This is the front wheel that a crawler saw's rubber track runs round; there is one on each side, so 240 a year.

The track's inner face must run at 100 mm radius. Two rows of steel guide lugs, 18 mm high, straddle the wheel with 28 mm between them. The wheel turns on two sealed 6005 bearings (25 × 47 × 12 mm), whose outer faces are 84 mm apart, centred on the track. A 31 mm sleeve on the axle lies between their inner rings.

At peak pull each run of track carries 3.5 kN, so the wheel sees 7 kN toward the rear. It turns slowly, at a few revolutions a minute, in abrasive slurry, and stones will get between it and the track.

Turning a 200 mm wheel with an 84 mm hub from solid would make mostly swarf, so it is sand cast with a cored bore. Ductile iron takes the knocks from stones better than grey iron.

The rim is 24 mm wide, which leaves 2 mm to the guide lugs on each side, and 12 mm thick. A plain 12 mm web joins it to the hub. There are no spokes, which keeps the pattern simple and gives stones nothing to lodge in.

The hub is 70 mm across at the web and tapers by 2° to leave the mould, so about 10 mm of wall remains over the bearings. Each seat is turned to 46.98 mm for a light press fit and is 12 mm deep. Between them the bore is 42 mm: it forms a shoulder for each outer ring and clears the sleeve. Only tread, faces and seats are machined.

The model, in FreeCAD:

```python
"""Idler."""

import math
import FreeCAD as App
import Part
from FreeCAD import Vector

LEAD = 1  # chamfer of the tread's two edges
BEARING_FIT = 0.02  # interference of a wheel's bearing in its bore, N7
WHEEL_BEARING = (25, 47, 12, 32)  # 6005: bore, outside, width, over the inner ring
HUB_L = 84
HUB_BORE = 42
IDLER_R, IDLER_W, IDLER_RIM, IDLER_WEB, IDLER_HUB = 100, 24, 12, 12, 70


def half(points):
    """The half section of a round piece, from (radius, z) points."""
    corners = [Vector(r, 0, z) for r, z in points]
    return Part.Face(Part.makePolygon(corners + corners[:1]))


def bearing_seats():
    """The bore of a wheel's hub with a 6005 seat at each end, from +z to -z."""
    seat, end, depth = (WHEEL_BEARING[1] - BEARING_FIT) / 2, HUB_L / 2, WHEEL_BEARING[2]
    top = [(seat + 0.5, end), (seat, end - 0.5), (seat, end - depth), (HUB_BORE / 2, end - depth)]
    return top + [(r, -z) for r, z in top[::-1]]


def drafted(r, z, degrees=2):
    return r + z * math.tan(math.radians(degrees))


IDLER_FACE = [(IDLER_R, IDLER_W / 2 - LEAD), (IDLER_R - LEAD, IDLER_W / 2), (IDLER_R - IDLER_RIM, IDLER_W / 2), (IDLER_R - IDLER_RIM - 6, IDLER_WEB / 2),
              (IDLER_HUB / 2 + 8, IDLER_WEB / 2), (IDLER_HUB / 2, IDLER_WEB / 2 + 8), (drafted(IDLER_HUB / 2, IDLER_WEB / 2 + 8 - HUB_L / 2), HUB_L / 2)]

section = half([(r, -z) for r, z in IDLER_FACE[::-1]] + IDLER_FACE + bearing_seats())
idler = section.revolve(Vector(0, 0, 0), Vector(0, 0, 1), 360)

result = idler
Part.show(result)
```
